- Bearing and stiff middle of a small wheel roller, which turns freely on a fixed steel pin.
- Pin: 2.0 mm diameter.
- The roller sits between two plastic faces, 25.8 apart along the pin.
- A soft tyre, 25 long, is moulded over the core. Outside it is a barrel, 11.8 in the middle and 8.9 at the ends. It must not creep along the core or rub on the faces.
- Load: up to 7.6 N across the pin, and about as much along it, either way, when the wheel drives or brakes to the limit of the floor's grip.
- No lubrication; dusty school floors.
- 10,800 a year.

At 10,800 a year a mould is the obvious route, and PA6 runs dry on steel. The bore opens both ways from its middle, so it touches the pin there or along one half, never along its whole length. The load is light all the same: 7.6 N over 2 × 12.7 mm² is 0.3 MPa on average, and on only 2 mm of length it would be 1.9 MPa.

The core is 25.4 long. That leaves 0.4 of end play between the faces, and lets 0.2 of nylon stand out beyond each end of the tyre, so the nylon rubs and the soft tyre does not.

Outside, it is 5.6 thick in the middle and tapers to 5.0 at the ends. A tyre moulded over this double cone cannot slide off either way, even if it bonds poorly. But it could still creep: a shift of 0.2, which brings the tyre to a face, stretches it by only 0.01 in diameter. The bond must take the push along the pin, so the tyre needs a TPE grade made to bond to PA6; over some 400 mm² the push is only 0.02 MPa. The taper also releases the part from a mould parted at its middle.

The bore is 2.2 in the middle and opens to 2.44 at the ends, as draft for two core pins that meet halfway. Walls run from 1.7 in the middle to about 1.3 at the ends.

The model, in CadQuery:

```python
"""Roller core. Thickest in the middle, which locks the tyre on."""

import cadquery as cq

CORE_D, CORE_END_D, CORE_BORE, CORE_L = 5.6, 5, 2.2, 25.4

result = (
    cq.Workplane("XZ")
    .polyline([
        (CORE_BORE / 2 + 0.12, -CORE_L / 2),
        (CORE_END_D / 2, -CORE_L / 2),
        (CORE_D / 2, 0),
        (CORE_END_D / 2, CORE_L / 2),
        (CORE_BORE / 2 + 0.12, CORE_L / 2),
        (CORE_BORE / 2, 0),
    ])
    .close()
    .revolve(360, (0, 0, 0), (0, 1, 0))
)
```
